- Front cap of a SCARA robot's outer arm, round the quill. Datum: quill axis, x forward, height 0 at the metal floor's underside.
- The side covers end at x = −18.3 mm. They are 57.5 mm in half-width, leaning in to about 46 mm at their top, height 329.5.
- M3 threads: in the frame's top at height 326, x = −6, y = ±29; in the floor from below at x = 42, y = ±24.
- A 28 mm tube rises through the top and travels 150 mm. A fixed 80 mm boss passes down through the bottom.
- Inside: the floor, 53 mm in radius; a carriage 46 mm in half-width that reaches x = 24 and rises to height 300.
- It must come off forwards, with tube and boss in place.
- 500 a year, indoors.

Coming off forwards decides the layout: the cap is open at the back, and so are its openings for the tube and the boss. They are slots that end in a half circle round the quill axis. The upper one is 40 mm wide, 6 mm clear of the moving tube. The lower one has a radius of 41.5 mm, 1.5 mm clear of the boss.

The same direction serves the mould. ABS is injected as one 3 mm shell that draws along x, with 0.6° of draft on flanks, roof and lip. The four screw holes lie across that draw, and are drilled after moulding. The section repeats that of the side covers, so the surfaces run on, and a 0.6 mm gap at the joint hides small differences.

Inside, the wall clears the floor by 1.5 mm and the carriage by more than 2 mm.

Four shoulder screws hold it, two above and two below. Their 5 mm shoulders pass through 5.4 mm holes and seat on the metal, so the plastic is held but not squeezed.

CAD program (build123d, mm):

```python
"""Nose cover. Here x = 0 is the arm's elbow axis; the quill's axis is at x = 250. Heights are as in the brief."""

import math
from functools import cache
from typing import NamedTuple
from build123d import *

UP, DOWN = (0, 0, 1), (0, 0, -1)
DRILL_POINT = 140
REAM_STOCK = 0.2


class Holes(NamedTuple):
    """Like holes: their mouths, the way they are drilled, and their sizes."""
    points: list
    way: tuple
    d: float
    depth: float
    through: bool = True
    pitch: float = 0
    bore: tuple = (0, 0)
    sink: float = 0
    ream: bool = False
    point: float = DRILL_POINT

    @property
    def drill_d(self):
        return round(self.d - self.pitch - REAM_STOCK * self.ream, 1)

    @property
    def drill_depth(self):
        return self.depth if self.through else self.depth + (0.6 if self.ream else math.ceil(3 * self.pitch) or 1)


def polar(r, angle):
    return r * math.cos(math.radians(angle)), r * math.sin(math.radians(angle))


def pairs(*points):
    """Each point and its mirror image across the middle plane."""
    return [(x, side * y) for x, y in points for side in (1, -1)]


def at_z(z, points):
    return [(x, y, z) for x, y in points]


def mouths(holes, sunk=0):
    """A place at each hole, with z pointing out of it."""
    way = Vector(holes.way)
    return [Plane(Vector(p) + way * sunk, z_dir=-way).location for p in holes.points]


def chamfered(profile):
    """The (r, z) corners of a turned profile; a third number is that corner's chamfer."""
    corners = []
    for k, (r, z, *size) in enumerate(profile):
        if not size:
            corners.append((r, z))
            continue
        for other in (profile[k - 1], profile[(k + 1) % len(profile)]):
            step = size[0] / math.dist((r, z), other[:2])
            corners.append((r + (other[0] - r) * step, z + (other[1] - z) * step))
    return [p for p, before in zip(corners, [corners[-1], *corners]) if math.dist(p, before) > 1e-6]


def section(profile):
    with BuildSketch(Plane.XZ) as half:
        with BuildLine():
            Polyline(chamfered(profile), close=True)
        make_face()
    return half.sketch


def cutter(profile):
    with BuildPart(mode=Mode.PRIVATE) as tool:
        revolve(section(profile), Axis.Z)
    return tool.part


def drill(*patterns):
    """Cuts hole patterns from the piece that is being built."""
    for h in patterns:
        r, (bore_d, bore_depth) = h.d / 2, h.bore
        if bore_d:
            wall = [(bore_d / 2, 0), (bore_d / 2, -bore_depth), (r, -bore_depth)]
        else:
            wall = [(h.sink / 2, 0), (r, r - h.sink / 2)] if h.sink else [(r, 0)]
        wall = [(0, 0.5), (wall[0][0], 0.5), *wall[bool(bore_d) or not h.sink:]]
        if h.through:
            wall += [(r, -h.depth - 0.5), (0, -h.depth - 0.5)]
        else:
            core = h.drill_d / 2
            wall += [(r, -h.depth), (core, -h.depth)] if h.pitch or h.ream else []
            wall += [(core, -h.drill_depth), (0, -h.drill_depth - core / slope(h.point / 2))]
        tool = cutter(wall)
        with Locations(*mouths(h)):
            add(tool, mode=Mode.SUBTRACT)


def belt_outline(r0, r1, span, z=0):
    """Two circles, span apart along x, and the tangents between them."""
    lean = math.degrees(math.acos((r0 - r1) / span))
    (x0, y0), (x1, y1) = polar(r0, lean), polar(r1, lean)
    with BuildSketch(Plane.XY.offset(z), mode=Mode.PRIVATE) as outline:
        with BuildLine():
            ThreePointArc((x0, y0), (-r0, 0), (x0, -y0))
            Line((x0, -y0), (span + x1, -y1))
            ThreePointArc((span + x1, -y1), (span + r1, 0), (span + x1, y1))
            Line((span + x1, y1), (x0, y0))
        make_face()
    return outline.sketch


def slope(angle):
    return math.tan(math.radians(angle))


OUTER_ARM = 250
COVER_R, COVER_EDGE, LIP_EDGE = 57.5, 4.5, 2.7
COVER_WALL, MOULD_DRAFT, LIP_Y = 3, 0.6, 41.5
COVER_LEAN = [(0, 180), (0.6, 224), (2.2, 266), (5.7, 300), (11.5, 329), (13, 335)]  # how far the sides stand in, and at what height
COVER_REAR_TOP = 287.5
COVER_NOSE_TOP = 329.5
SEAM_X = 232
SEAM_GAP = 0.6
NECK_ROOM = 40
PANEL_TOP, FRAME_TOP = 284, 326
COVER_REAR_SCREW, COVER_TOP_SCREW, NOSE_TOP_SCREW = (1, 40), (220, 29), (244, 29)
LIP_SCREWS, NOSE_LIP_SCREW = [(x, 48.5) for x in (60, 140, 222)], (292, 24)


def cover_profile(inset, plane, start=0):
    """Half the cover's cross-section, inset from the outside."""
    side = [(COVER_R - inset - lean, z) for lean, z in COVER_LEAN]
    with BuildSketch(plane, mode=Mode.PRIVATE) as profile:
        with BuildLine():
            Polyline(side[-1], (start, side[-1][1]), (start, -10), (side[0][0], -10), side[0])
            Spline(*side, tangents=((0, 1), (-0.27, 1)))
        make_face()
    return profile.sketch


def bottom_rim(body):
    """The edges where a cover's lip meets its sides."""
    return body.faces().sort_by(Axis.Z)[0].edges().filter_by(lambda e: abs(e.position_at(0.5).Y) > 0.6 * COVER_R)


def top_rim(body, above):
    """The edges where a cover's roof meets its leaning sides."""
    roof = [f for f in body.faces() if f.normal_at().Z > 0.6 and f.center().Z > above]
    sides = [f for f in body.faces() if f.geom_type != GeomType.PLANE and f not in roof]
    return [e for f in roof for e in f.edges() if any(e in s.edges() for s in sides)]


COVER_SHOULDER = (5, COVER_WALL + 0.1)
COVER_HEAD = (8, 1.8)
COVER_HOLE = 5.4
COVER_TOP_HOLES = Holes([(*COVER_REAR_SCREW, PANEL_TOP + COVER_SHOULDER[1]), (*COVER_TOP_SCREW, FRAME_TOP + COVER_SHOULDER[1])], DOWN, COVER_HOLE, COVER_SHOULDER[1], sink=COVER_HEAD[0])
NOSE_TOP_HOLES = COVER_TOP_HOLES._replace(points=at_z(FRAME_TOP + COVER_SHOULDER[1], pairs(NOSE_TOP_SCREW)))
COVER_LIP_HOLES, NOSE_LIP_HOLES = (Holes(at_z(-COVER_SHOULDER[1], points), UP, COVER_HOLE, COVER_SHOULDER[1]) for points in (LIP_SCREWS, pairs(NOSE_LIP_SCREW)))


@cache
def nose_body(inset):
    """The nose's outside, or with an inset the room in it, about the quill's axis; it draws along +x."""
    seam = SEAM_X + SEAM_GAP / 2 - OUTER_ARM
    flank = Plane.XZ.rotated((0, 0, 90 - MOULD_DRAFT))
    top, bottom, fall = COVER_NOSE_TOP - 0.3 - inset, inset - COVER_WALL - 0.75, 2 * COVER_R * slope(MOULD_DRAFT)
    with BuildPart(mode=Mode.PRIVATE) as body:
        revolve(cover_profile(inset, Plane.XZ), Axis.Z, 90 - MOULD_DRAFT)
        extrude(cover_profile(inset, flank, -5), -2 * seam, dir=-flank.z_dir)
        split(bisect_by=Plane.XZ, keep=Keep.BOTTOM)
        with BuildSketch(Plane.XZ):
            Polygon((seam, bottom), (seam + 2 * COVER_R, bottom + fall), (seam + 2 * COVER_R, top - fall), (seam, top), align=None)
        extrude(amount=2 * COVER_R, both=True, mode=Mode.INTERSECT)
        fillet(top_rim(body, COVER_REAR_TOP), COVER_EDGE - inset)
        fillet(bottom_rim(body), LIP_EDGE - inset / 2)
        mirror(about=Plane.XZ)
    return Pos(OUTER_ARM, 0, 0) * body.part


@cache
def nose_moulding():
    with BuildPart(mode=Mode.PRIVATE) as nose:
        add(nose_body(0))
        add(nose_body(COVER_WALL), mode=Mode.SUBTRACT)
        for z, r in ((FRAME_TOP, NECK_ROOM / 2), (0, LIP_Y)):
            extrude(Pos(OUTER_ARM - COVER_R, 0, z) * belt_outline(r + 1, r, COVER_R), 2 * COVER_WALL, both=True, mode=Mode.SUBTRACT)
    return nose.part


with BuildPart() as nose:
    add(nose_moulding())
    drill(NOSE_TOP_HOLES, NOSE_LIP_HOLES)

result = nose.part
```
